Along each side of a gantry frame, a tie joins two columns so that starting and braking bridges do not rock them. The tie has to slope, because its ends meet the columns at different heights.

- Column axes: 5,400 mm apart.
- End flanges: upright plates, each with its back 145 mm from its column axis. The tie is welded between these backs.
- Tie axis at the flanges: 3,680 mm above the floor at one end, 2,780 mm at the other.
- Flange bolts: four M16 at each end, 270 mm apart in height and 140 mm across. A spanner must reach them.
- Load: 5 kN push or pull along the frame, plus the tie's own weight.
- Indoors; two ties a year.

Between the flange backs there are 5,400 − 2 × 145 = 5,110 mm, with a fall of 900 mm. That sets the slope at 10 degrees and the length along the axis at 5,189 mm. Both ends are mitred to the same 10 degrees, so they stand upright and parallel against the flanges.

I use 200 × 200 × 8 tube in S355, cut on a mitre saw. Measured at its sloping end it is 203 mm high. That leaves about 20 mm to the bolt heads above and below, for the weld and a spanner.

The 5 kN load is small for this section. Over such a length, sag matters more: the tie weighs about 244 kg and drops only half a millimetre in the middle, at 4 MPa.

CAD program (CadQuery, mm):

```python
"""Sloping tie, drawn level: x runs along its axis from the middle of its upper end, and y points to its upper side. In place, x falls at 10 degrees."""

import cadquery as cq
from math import atan2, radians, degrees, sin, tan

PORTAL_Y = (0, 2400, 7800)
POST = 200  # columns, outriggers and side ties, EN 10219
WALL = 8
FLANGE_T = 20
PAD_T = 25  # tapped pads on tubes: a bolt engages 20 and stays 5 clear of the wall
PAD_JOINT = PAD_T + FLANGE_T
LOW_Z, HIGH_Z = 2780, 3680  # where outriggers and ties meet the columns
ROOT = POST / 2 + PAD_JOINT
TIE_SLOPE = degrees(atan2(HIGH_Z - LOW_Z, PORTAL_Y[2] - PORTAL_Y[1] - 2 * ROOT))
TIE_LENGTH = (HIGH_Z - LOW_Z) / sin(radians(TIE_SLOPE))
STOCK = TIE_LENGTH + 2 * POST  # length of stock that holds both mitres


def bar(size, radius):
    """Square bar with rounded corners, as long as the stock."""
    return (
        cq.Workplane("YZ", origin=(-POST, 0, 0))
        .rect(size, size)
        .extrude(STOCK)
        .edges("|X")
        .fillet(radius)
    )


# Cold-formed tube
tube = bar(POST, 2 * WALL).cut(bar(POST - 2 * WALL, WALL))

# Side view between the two parallel mitres, wider than the tube
lean = POST * tan(radians(TIE_SLOPE))
mitres = (
    cq.Workplane("XY")
    .polyline([
        (lean, -POST),
        (TIE_LENGTH + lean, -POST),
        (TIE_LENGTH - lean, POST),
        (-lean, POST),
    ])
    .close()
    .extrude(POST, both=True)
)

result = tube.intersect(mitres)
```
